Design the frame of a cleanroom robot's outer arm, 1,500 a year, which takes 413 N down at its tool shaft and 287 N m of tilt at its elbow. From the elbow axis at the underside (x to the shaft, mm) it seats the elbow reducer at z 13 (pilot 113, twelve M6 on 125), the spline nut at x 450, z 16 (body 62, six M4 on 70), and a nut plate at z 86 on M5 at (392, 0) and (422, ±46.5), the latter two with 8 mm dowels. Under that plate hangs the ball screw's nut, whose 92 mm flange and its screw heads reach down to z 75, and two belts run to the shaft from (155, ±35), the lower one from z 27 up. M8 lift posts stand at z 19 on (114, 62), (109, 18), (202, 29), M6 roll posts mirrored at z 18, M4 posts at z 12 on (238, ±23), (302, ±23), (352, ±49); M4 threads hold a hood above at (-31, ±71.5), (394, ±57), a cooling plate below at (-64, 0), (0, ±64), (138, ±30), with an 8 mm dowel at (138, 0), and a bellows cover below at (331, ±45), (452, ±45), into which air must pass.

So many seats at different heights suit an open tub, gravity die cast in A356 and milled from both sides. At 1,500 a year the die pays, and the tub needs no core.

The tub is 86 mm high. Its walls grow from 6 mm at the rim to about 12 near the 7 mm floor, which carries the bending and gives the die its draft. In plan it narrows from about 180 mm near the elbow to 128 at the shaft, following the loads.

The floor thickens to 13 mm under the reducer and 16 under the spline nut, where bores and threads need depth. Three cross ribs stiffen the floor between them.

Bosses rise to each post. The two side bosses under the nut plate are tied to the wall by webs, and two more ribs carry the plate's front.

A 50 × 52 mm window at x = 352 opens into the lower cover, so air can pass as the bellows move.

The part in FreeCAD (millimetres):

```python
"""Arm 2."""

import math
import FreeCAD as App
import Part
from FreeCAD import Vector

ARM2 = 450
PITCH = {3: 0.5, 4: 0.7, 5: 0.8, 6: 1, 8: 1.25, 10: 1.5}
LEAD_IN = 0.5
TAPS = {"cap": (4, 9), "spline nut": (4, 11), "nut plate": (5, 17)}
DRAFT, STOCK = math.tan(math.radians(1.1)), 2  # castings
GEAR_D, GEAR_PILOT, GEAR_CIRCLE, GEAR_SCREWS = 138, 113, 125, 12
BAND_H = 86
BAND_EDGE = 4
BAND_TAPER = 4.5
TAIL_CENTRE, TAIL_R, FLANK_R, NOSE_R = (-13, 16), 72, 2400, 63
RIM_INSET, FLOOR_T, GEAR_SEAT, SPLINE_SEAT = 10.5, 7, 13, 16
CROSS_RIBS, FLOOR_WINDOW = ((86, 40), (222, 24), (316, 24)), (352, 50, 52, 12)
NUT_PLATE_SCREWS = [(-28, 46.5), (-58, 0), (-28, -46.5)]
SLEEVE_D = 8
SLEEVE_L = 10
SLEEVES = NUT_PLATE_SCREWS[::2]
LEDGE_R, LEDGE_W, LEDGE_ANGLES, LEDGE_RELIEF = 45.5, 16, (60, -60), (93, 13)  # ribs that carry the nut plate's front, milled back round the nut's flange
FIN_DOWEL = (138, 0)
DOWEL_D = 8
FIN_SCREWS = [(-64, 0), (0, 64), (0, -64), (138, 30), (138, -30)]
HOOD_SCREWS = [(x, s * y) for x, y in ((-31, 71.5), (394, 57)) for s in (1, -1)]
PANEL_POSTS = [(352, 49), (352, -49)]
BLUE_SCREWS = [(x, s * 45) for x in (2, -119) for s in (1, -1)]
BELT_PITCH = 5
BELT_TEETH = 150
SMALL_TEETH = 20
BIG_TEETH = 42
MODULE = BELT_PITCH / math.pi
ROLL_PULLEY_Z, LIFT_PULLEY_Z, DRIVE_Y = 27, 52, 35
DRIVE_PLATE_T = 4
LIFT_PLATE_T = 8
DRIVE_FACE = 35
DRIVE_POSTS = [(-44, 22), (-44, -22), (47, 0)]
LIFT_POST = 60
ROLL_POST = 40
BOARD_POST = 70
LIFT_STUD = (8, 11)
SPACERS = {4: (7, 6), 6: (10, 8)}  # by thread: across flats, length of the stud
BOARD_X = 270
BOARD_HOLE = (32, 23)
BOARD_Z = 82
NUTS = {"Spline": (62, 78, 70, 4, 71, 45, 54, 7, 28, 21)}
UP = Vector(0, 0, 1)


def polar(r, angle):
    return r * math.cos(math.radians(angle)), r * math.sin(math.radians(angle))


def bolt_circle(count, d, start=0):
    return [polar(d / 2, start + 360 * k / count) for k in range(count)]


def four(x, y):
    return [(x, y), (-x, y), (-x, -y), (x, -y)]


def shifted(points, dx, dy=0):
    return [(x + dx, y + dy) for x, y in points]


def corner_arc(before, corner, after, r):
    """Start, middle and end of the arc that rounds a corner."""
    u, v = (before - corner).normalize(), (after - corner).normalize()
    half = u.getAngle(v) / 2
    return corner + u * (r / math.tan(half)), corner + (u + v).normalize() * (r / math.sin(half) - r), corner + v * (r / math.tan(half))


def outline(points):
    """A closed wire through corners (x, y) or (x, y, radius)."""
    spots = [Vector(p[0], p[1], 0) for p in points]
    turns = [corner_arc(spots[k - 1], spots[k], spots[(k + 1) % len(spots)], p[2]) if len(p) > 2 and p[2] else (spots[k],) for k, p in enumerate(points)]
    edges = []
    for turn, following in zip(turns, turns[1:] + turns[:1]):
        if len(turn) == 3:
            edges.append(Part.Arc(*turn).toShape())
        edges.append(Part.makeLine(turn[-1], following[0]))
    return Part.Wire(edges)


def rectangle(length, width, r=0, x=0, y=0):
    return outline([(x + a, y + b, r) for a, b in four(length / 2, width / 2)])


def level(z, wire):
    return wire.translated(Vector(0, 0, z))


def upright(points):
    """A face in the XZ plane through corners (x, z) or (x, z, radius)."""
    return Part.Face(outline(points)).rotated(Vector(0, 0, 0), Vector(1, 0, 0), 90)


def prism(points, y0, y1):
    """An upright profile, extruded from y0 to y1."""
    return upright(points).translated(Vector(0, y0, 0)).extrude(Vector(0, y1 - y0, 0))


def turned(profile, at=((0, 0),)):
    """Revolves a profile of (radius, z) about upright axes."""
    solid = upright(profile).revolve(Vector(0, 0, 0), UP, 360)
    return [solid.translated(Vector(x, y, 0)) for x, y in at]


def hole(d, z0, z1, at=((0, 0),)):
    return [Part.makeCylinder(d / 2, z1 - z0, Vector(x, y, z0)) for x, y in at]


def seat(d, mouth, floor, at=((0, 0),)):
    """A bore with its lead-in."""
    step = math.copysign(LEAD_IN, floor - mouth)
    return turned([(0, mouth), (d / 2 + LEAD_IN, mouth), (d / 2, mouth + step), (d / 2, floor), (0, floor)], at)


def tap_drill(size):
    return round(size - PITCH[size] + 0.01, 1)


def tapped(size, depth, z, at=((0, 0),), way=-1):
    """Blind threads that start at z and run down (or up), drilled two pitches deeper."""
    end, drilled, core = z + way * depth, z + way * (depth + 2 * PITCH[size]), tap_drill(size) / 2
    return turned([(0, z), (size / 2, z), (size / 2, end), (core, end), (core, drilled), (0, drilled)], at)


def boss(d, z0, z1, at):
    """Cast bosses, with their draft and root radius."""
    root = d / 2 + (z1 - z0) * DRAFT * 1.5
    solid = turned([(0, z0 - 1), (root + 4, z0 - 1), (root, z0 + 0.8, 3.5), (d / 2, z1), (0, z1)])[0]
    # the seam faces the nearest wall
    return [solid.rotated(Vector(0, 0, 0), UP, math.copysign(90, y)).translated(Vector(x, y, 0)) for x, y in at]


GEAR_HOLES = bolt_circle(GEAR_SCREWS, GEAR_CIRCLE, 15)


def flank_centre():
    """Centre of the arc that runs from tail to nose."""
    tail, nose = Vector(*TAIL_CENTRE, 0), Vector(ARM2, 0, 0)
    a, b, span = FLANK_R - TAIL_R, FLANK_R - NOSE_R, (nose - tail).Length
    along, way = (a * a - b * b + span * span) / (2 * span), (nose - tail).normalize()
    return tail + way * along + Vector(way.y, -way.x, 0) * math.sqrt(a * a - along * along)


def arm_plan(inset):
    """The plan of arm 2, drawn in by inset."""
    tail, nose, centre = Vector(*TAIL_CENTRE, 0), Vector(ARM2, 0, 0), flank_centre()
    first, last, back = (tail - centre).normalize(), (nose - centre).normalize(), Vector(-1, 0, 0)
    corner = [tail + way * (TAIL_R - inset) for way in (back, (back + first).normalize(), first)]
    flank = [centre + way * (FLANK_R - inset) for way in (first, (first + last).normalize(), last)]
    other = lambda points: [Vector(p.x, -p.y, 0) for p in reversed(points)]
    arcs = [corner, flank, [flank[2], nose + Vector(NOSE_R - inset, 0, 0), other(flank)[0]], other(flank), other(corner)]
    return Part.Wire([*(Part.Arc(*arc).toShape() for arc in arcs), Part.makeLine(arcs[-1][-1], corner[0])])


BELT_SPAN = (BELT_TEETH - (SMALL_TEETH + BIG_TEETH) / 2) * BELT_PITCH / 2
BELT_SPAN -= ((BIG_TEETH - SMALL_TEETH) * MODULE) ** 2 / (8 * BELT_SPAN)
BELT_ANGLE = math.degrees(math.asin(DRIVE_Y / BELT_SPAN))


def drive_place(side):
    """Under the lift motor (side 1) or the roll motor (-1), with +x toward the shaft."""
    return App.Placement(Vector(ARM2, 0, 0), App.Rotation(UP, -side * BELT_ANGLE)) * App.Placement(Vector(-BELT_SPAN, 0, 0), App.Rotation())


def drive_posts(side):
    spots = [drive_place(side).multVec(Vector(x, y, 0)) for x, y in DRIVE_POSTS]
    return [(p.x, p.y) for p in spots]


def nut_holes(kind):
    return bolt_circle(6, NUTS[kind][2], 30)


LIFT_PAD = LIFT_PULLEY_Z + DRIVE_FACE - LIFT_PLATE_T - LIFT_POST
ROLL_PAD = ROLL_PULLEY_Z + DRIVE_FACE - DRIVE_PLATE_T - ROLL_POST
BOARD_PAD = BOARD_Z - BOARD_POST
BOARD_POSTS = shifted(four(*BOARD_HOLE), BOARD_X)
PADS = [(LIFT_PAD, 18, *LIFT_STUD, drive_posts(1)), (ROLL_PAD, 14, 6, SPACERS[6][1], drive_posts(-1)), (BOARD_PAD, 14, 4, SPACERS[4][1], BOARD_POSTS + PANEL_POSTS)]
PAD_STOCK, STUD_ROOM, GEAR_PAD_D, SPLINE_PAD_D = 1.5, 1.5, GEAR_D + 1, 82


def frame_skin():
    return Part.makeLoft([level(-STOCK, arm_plan(10.5)), level(BAND_EDGE, arm_plan(0)), level(BAND_H + STOCK, arm_plan(BAND_TAPER))], True, True)


def frame_room():
    """The tub's inside, less its bosses and ribs."""
    top = BAND_H + STOCK
    room = Part.makeLoft([level(FLOOR_T, arm_plan(RIM_INSET + (top - FLOOR_T) * DRAFT)), level(top, arm_plan(RIM_INSET))], True, True)
    room = room.makeFillet(3, [e for e in room.Edges if e.CenterOfMass.z < FLOOR_T + 1])
    solids = boss(GEAR_PAD_D - 2, FLOOR_T, GEAR_SEAT + PAD_STOCK, [(0, 0)])
    solids += boss(SPLINE_PAD_D - 2, FLOOR_T, SPLINE_SEAT + PAD_STOCK, [(ARM2, 0)])
    solids += boss(12, FLOOR_T, top + 1, HOOD_SCREWS + shifted(NUT_PLATE_SCREWS, ARM2))
    for x, y in shifted(NUT_PLATE_SCREWS[::2], ARM2):  # webs tie these bosses to the wall
        solids.append(prism([(x - 7.5, FLOOR_T - 1), (x + 7.5, FLOOR_T - 1), (x + 5, top + 1), (x - 5, top + 1)], *sorted((y, 1.5 * y))))
    for angle in LEDGE_ANGLES:
        ledge = Part.makeLoft([level(z, rectangle(20 + 2 * more, LEDGE_W + 2 * more, 2 + more, LEDGE_R + 10))
                               for z, more in ((FLOOR_T - 1, BAND_H * DRAFT), (top + 1, 0))], True, True)
        solids.append(ledge.rotated(Vector(0, 0, 0), UP, angle).translated(Vector(ARM2, 0, 0)))
    for height, d, _, _, places in PADS:
        solids += boss(d, FLOOR_T, height + PAD_STOCK, places)
    for x, height in CROSS_RIBS:
        flank = [(7.5, FLOOR_T - 1, 0), (3.2, FLOOR_T + 0.9, 3), (2.3, height, 2)]
        solids.append(prism([*((x + dx, z, r) for dx, z, r in flank), *((x - dx, z, r) for dx, z, r in reversed(flank))], -90, 90))
    for solid in solids:
        room = room.cut(solid)
    return room


def floor_window():
    x, length, width, r = FLOOR_WINDOW
    return Part.makeLoft([level(z, rectangle(length + grow, width + grow, r, x)) for z, grow in ((-STOCK, 0), (FLOOR_T + 1, 1))], True, True)


frame = frame_skin().cut(frame_room()).cut(floor_window())
frame = frame.common(Part.makeBox(1200, 300, BAND_H, Vector(-600, -150, 0)))

cuts = [
    hole(GEAR_PAD_D, GEAR_SEAT, GEAR_SEAT + 3),
    hole(SPLINE_PAD_D, SPLINE_SEAT, SPLINE_SEAT + 3, [(ARM2, 0)]),
    hole(LEDGE_RELIEF[0], BAND_H - LEDGE_RELIEF[1], BAND_H, [(ARM2, 0)]),
    seat(GEAR_PILOT, GEAR_SEAT, 0),
    seat(NUTS["Spline"][0], SPLINE_SEAT, 0, [(ARM2, 0)]),  # H7 for the spline nut
    hole(6, 0, GEAR_SEAT, GEAR_HOLES),
    tapped(*TAPS["spline nut"], SPLINE_SEAT, shifted(nut_holes("Spline"), ARM2)),
    tapped(*TAPS["nut plate"], BAND_H, shifted(NUT_PLATE_SCREWS, ARM2)),
    seat(SLEEVE_D, BAND_H, BAND_H - SLEEVE_L / 2, shifted(SLEEVES, ARM2)),
    hole(DOWEL_D, 0, FLOOR_T, [FIN_DOWEL]),
    tapped(*TAPS["cap"], BAND_H, HOOD_SCREWS),
]
for height, d, size, stud, places in PADS:
    cuts.append(hole(d + 2, height, height + 2, places))
    cuts.append(tapped(size, stud + STUD_ROOM, height, places))
cuts.append(tapped(*TAPS["cap"], 0, FIN_SCREWS + shifted(BLUE_SCREWS, ARM2), way=1))
for tools in cuts:
    frame = frame.cut(tools)

result = frame.removeSplitter()
Part.show(result)
```
